- Carries the left side of a robot's sliding door, which wraps round the cabinet's corner and rises 290 mm to open.
- Datum, door shut: centre of the lower carriage's outer face. x outward, y backward, z up.
- Carriages: faces at x 0, centres at z 0 and 165; four M3 threads each, 15 mm apart in z and 20 in y.
- Door: three screw bosses for 2.9 mm screws, facing back at y -74, x -64, z -29, 73.5 and 176. Its inner corner has a 51 mm radius about x -48, y -30.
- Fixed wall at y -20 to -17, with a slot from x -2 to 14 and z -68 to 535. Another door's blade uses x 10 to 12.
- Fixed cabinet within the door: front at y -68, side at x -5, corner radius 38 mm.
- Belt clamp: sits at x 2, M3 screws at y 13, z -42 and -28; its comb begins at y 20.5.
- Lock bolt: 8 mm, along x at y 2, z -93, reaching x 4.
- Loads: 41 N from the belt; 200 N lifting the locked door.
- 3000 a year.

One strip of 2 mm aluminium can join everything: it lies on the door's bosses, bends round the corner and runs back through the slot to the carriages. It is cut by laser and rolled to an outer radius of 44 mm, which clears the inside of the door by 7 mm in front and 1 mm at the side. 5052 takes such a bend easily, and anodising protects it.

The blade is 245 mm high, enough for both carriages and the three door screws. It ends 1 mm short of the belt clamp's comb. The clamp's two holes are 4.2 mm, for M3 clinch nuts, as 2 mm of sheet is thin for threads.

The bolt lies below the slot, so a tail 28 mm wide reaches down to it behind the wall. Its hole is 10 mm, which lets the 8 mm bolt enter when the door stops up to 1 mm off. Lifting the locked door loads the 6 mm of metal under the hole: 200 N on 2 × 6 × 2 mm² is 8 MPa.

The model, in build123d:

```python
"""Lower left bracket. The datum lies at x 188, y -145, z 380."""

import math
from build123d import *

DEPTH = 490
CORNER = 70
END = DEPTH / 2
CORNER_Y = END - CORNER
WALL = 3
BOTH = (1, -1)
COLLAR_Z1 = 264
DOOR_GAP = 2
DOOR_INSET = 16
UPPER_DOOR_Z = 568
CAP_FRONT_Z = 955
UPPER_DOOR_TOP, UPPER_TRAVEL = CAP_FRONT_Z - DOOR_GAP, COLLAR_Z1 + DOOR_GAP - UPPER_DOOR_Z
SILL_Z = UPPER_DOOR_TOP + UPPER_TRAVEL
SURROUND_Y = -213
SHEET_T = 2
WEB_X1 = 174
CARRIAGE_HOLES = (15, 20)
BELT_PITCH = 5
PULLEY_TEETH = 20
PITCH_R = BELT_PITCH * PULLEY_TEETH / (2 * math.pi)
CLAMP_SCREW_OFF = -11
CLAMP_SCREW_PITCH = 14
DOOR_BOSS = 7
DOOR_SCREW_X = 124
BOLT_HOLE = 10
KEEPER = (28, 11)
UPPER = dict(inset=0, lip=10, top=UPPER_DOOR_TOP, sill_y=DOOR_INSET - END - DOOR_GAP,
             blade_x=198, blade_z=(620, 888), rail_y=-70, shaft_y=-30, carriages=(682, 860), clamp_z=640, buffers=(0, 21), travel=UPPER_TRAVEL, turn=180, lock=(WEB_X1, -102, 870))
LOWER = dict(inset=DOOR_INSET, lip=7, top=SILL_Z, sill_y=SURROUND_Y - DOOR_GAP,
             blade_x=188, blade_z=(331, 576), rail_y=-145, shaft_y=-105, carriages=(380, 545), clamp_z=345, buffers=(0, 20), travel=290, turn=0, lock=(WEB_X1 + 1, -143, 287))
CLEAR = {3: 3.4, 4: 4.5, 5: 5.5, 6: 6.6, 8: 9}  # ISO 273 medium
CLINCH_HOLE = {3: 4.2, 4: 5.4}
UP = (0, 0, 1)
AHEAD = (0, -1, 0)
HANGING = (Align.CENTER, Align.CENTER, Align.MAX)
CUT = Mode.SUBTRACT


def seat(point, out, x_dir=None):
    """A place on a face, with z pointing out of it."""
    return Plane(origin=point, x_dir=x_dir, z_dir=out).location


def grid(pitches, centre=(0, 0)):
    """The four corners of a hole pattern."""
    return [(centre[0] + i * pitches[0] / 2, centre[1] + j * pitches[1] / 2) for i in BOTH for j in BOTH]


def pair(pitch, centre=(0, 0)):
    """Two holes, a pitch apart along the second coordinate."""
    return [(centre[0], centre[1] + j * pitch / 2) for j in BOTH]


def lifted(places, by):
    return [place * Pos(0, 0, by) for place in places]


def flank(s, x, y, z):
    """A place that looks out of the left (1) or right (-1) side, with its x upward."""
    return seat((s * x, y, z), (s, 0, 0), UP)


def belt_y(door):
    return door["shaft_y"] - PITCH_R


def door_screw_z(door):
    z0, z1 = door["blade_z"]
    return z0 + 20, (z0 + z1) / 2, z1 - 20


def door_boss_y(door):
    return -END + door["inset"] + WALL + DOOR_BOSS


def outline(corners, plane=Plane.XY):
    """A sketch through corners (u, v), or (u, v, radius) where one is rounded."""
    area = sum(a[0] * b[1] - b[0] * a[1] for a, b in zip(corners, [*corners[1:], corners[0]]))
    with BuildSketch(plane) as sketch:
        Polygon(*[c[:2] for c in (corners if area > 0 else corners[::-1])], align=None)
        for u, v, radius in [c for c in corners if len(c) > 2 and c[2] > 0]:
            fillet(sketch.vertices().sort_by_distance((u, v, 0))[0], radius)
    return sketch.sketch


def at_x(x):
    return Plane.YZ.offset(x)


def at_z(z):
    return Plane.XY.offset(z)


def drill(places, d, depth, above=0):
    with Locations(*lifted(places, above)):
        Cylinder(d / 2, depth + above, align=HANGING, mode=CUT)


def door_bracket(door):
    """The left blade of a door: rolled round the corner, and back through the slot to its carriages."""
    x, y = door["blade_x"], door_boss_y(door)
    z0, z1 = door["blade_z"]
    radius, tail = -CORNER_Y - y, belt_y(door) - 4.5
    with BuildPart() as blade:
        extrude(outline([(DOOR_SCREW_X - 12, y), (x + SHEET_T, y, radius), (x + SHEET_T, tail), (x, tail), (x, y + SHEET_T, radius - SHEET_T), (DOOR_SCREW_X - 12, y + SHEET_T)], at_z(z0)), z1 - z0)
        drill([seat((DOOR_SCREW_X, y, z), AHEAD) for z in door_screw_z(door)], CLEAR[3] + 0.4, SHEET_T)
        drill([flank(1, x + SHEET_T, door["rail_y"] + v, z + u) for z in door["carriages"] for u, v in grid(CARRIAGE_HOLES)], CLEAR[3], SHEET_T)
        drill([flank(1, x + SHEET_T, *hole) for hole in pair(CLAMP_SCREW_PITCH, (belt_y(door) + CLAMP_SCREW_OFF, door["clamp_z"]))], CLEAR[3] if door is UPPER else CLINCH_HOLE[3], SHEET_T)
    return blade.part


door = LOWER

_, y, z = door["lock"]
half, foot, root = KEEPER[0] / 2, z - KEEPER[1], door["blade_z"][0]
with BuildPart() as blade:
    add(door_bracket(door))
    if z < root:
        extrude(outline([(y - half, root), (y - half, foot, 5), (y + half, foot, 5), (y + half, root)], at_x(door["blade_x"])), SHEET_T)
    drill([flank(1, door["blade_x"] + SHEET_T, y, z)], BOLT_HOLE, SHEET_T)

result = blade.part
```
